- Limits the base axis of a robot to 182° each way, against a single fixed lug at 180°.
- It hangs from the turning frame on a hardened 16 mm pivot. The pivot lies level and points at the base axis, 173 mm out. Heights below are from the pivot.
- Frame slot: 37 mm wide along the pivot, roof 22 mm above. Its lower edges lie 14 mm below and 26.9 mm to either side.
- Lug: top 66 mm below and 12 mm wide, broader further down.
- Ribs on the base pass 94 mm below.
- A bought rubber ring, 50 mm across and 10 mm wide, for a 35 mm groove, softens the contact with the frame.
- A runaway brings about 1,060 J. The castings and the pivot must survive it; this part may be scrapped.
- Workshop air and spatter. 400 a year.

A rigid stop would halt the axis before 180°, so this one swings at the lug until the slot's edge catches it. A 36 mm round pin does so at 26°: 14·tan 26° + 18/cos 26° = 26.9 mm. At the lug's top its face then lies 66·tan 26° − 18/cos 26° = 12.2 mm behind the pivot. The pivot therefore passes the lug's centre by 6.2 mm, which is 2° at 173 mm.

The pin reaches 88 mm down. It overlaps the lug by 22 mm and clears the ribs by 6 mm. Its 16.1 mm cross hole lets it fall back freely. The groove for the ring lies just below the frame.

The steel must be soft. Bending by 27° needs a mean moment of 1,060 / 0.47 = 2,250 N m, or 315 MPa over the plastic modulus 35³/6 at the ring's groove, where the slot's edge holds the swung pin. S235 flows at about that level once it has begun to harden, while cold-drawn bar would pass more force to the castings. Peeled bar is faced, grooved, cross-drilled, reamed and zinc plated. The bend is still to be tested.

CAD program (CadQuery, mm):

```python
"""Stop pin."""

import cadquery as cq

PLAY = 0.1
PIVOT_D = 16
PIN_D = 36
PIN_COLLAR = (35, 50, -34, -24)
STOP_PIN = [(0, -88), (PIN_D, -88), (PIN_D, PIN_COLLAR[2]), *[(PIN_COLLAR[0], z) for z in PIN_COLLAR[2:]], (PIN_D, PIN_COLLAR[3]), (PIN_D, 15), (0, 15)]

pin = (
    cq.Workplane("XZ")
    .polyline([(d / 2, z) for d, z in STOP_PIN])
    .close()
    .revolve(360, (0, 0), (0, 1))
    .faces("<Z or >Z")
    .edges()
    .chamfer(2)
)

pivot_hole = cq.Workplane("YZ").circle((PIVOT_D + PLAY) / 2).extrude(PIN_D, both=True)

result = pin.cut(pivot_hole)
```
